- One of two equal halves that line a clamp and rub on a steel drive rod; 600 a year.
- Rod: 2 mm, hardened and polished, running dry.
- Clamp: a 3 mm bore, 4 mm long, split into two jaws 0.5 mm apart. Each half is bonded into one jaw, and goes in endways through the bore.
- Load: 11 N square to the rod. The two halves together pass up to 4.5 N along it, in both directions, up to 800 times a second.
- Life: a million runs of 10 mm out and back. The jaws close up as the halves wear, and the halves must never meet.
- Along the rod there is room for 2.6 mm each way from the clamp's middle.

Plastic on polished steel gives steady dry friction, and a filled PEEK should wear slowly; 20 km of sliding will have to prove it. The pressure is low: 11 N over about 1.7 x 4.6 mm is 1.4 MPa.

The wall is 0.49 mm, with 0.02 mm on the outside diameter for glue. Glue alone shouldn't carry the thrust, so each end has a lip of 3.4 mm diameter and 0.3 mm length that reaches round the jaw. That makes the half 4.62 mm long, inside the room given.

Each half stops 0.5 mm short of the rod's centre plane. The 1 mm gap lets the jaws follow wear, and makes the half low enough for its lips to pass through the middle of the bore before it is set into its jaw.

A half is hard to hold, so it is turned and reamed on the end of a bar, milled to a half while the bar still holds it, and parted off.

The model, in build123d:

```python
"""Liner. One half; its lips reach round the jaw and carry the thrust."""

from build123d import *

GLUE_PLAY = 0.02
ROD_D = 2
LINER_D, LINER_GAP, LIP_D, LIP_L = 3, 1, 3.4, 0.3
CLAMP_L = 4
LINER_L = CLAMP_L + GLUE_PLAY + 2 * LIP_L

with BuildPart() as liner:
    Cylinder((LINER_D - GLUE_PLAY) / 2, LINER_L)
    with Locations(*[(0, 0, s * (LINER_L - LIP_L) / 2) for s in (-1, 1)]):
        Cylinder(LIP_D / 2, LIP_L)
    Hole(ROD_D / 2)
    split(bisect_by=Plane.YZ.offset(-LINER_GAP / 2), keep=Keep.BOTTOM)

result = liner.part
```
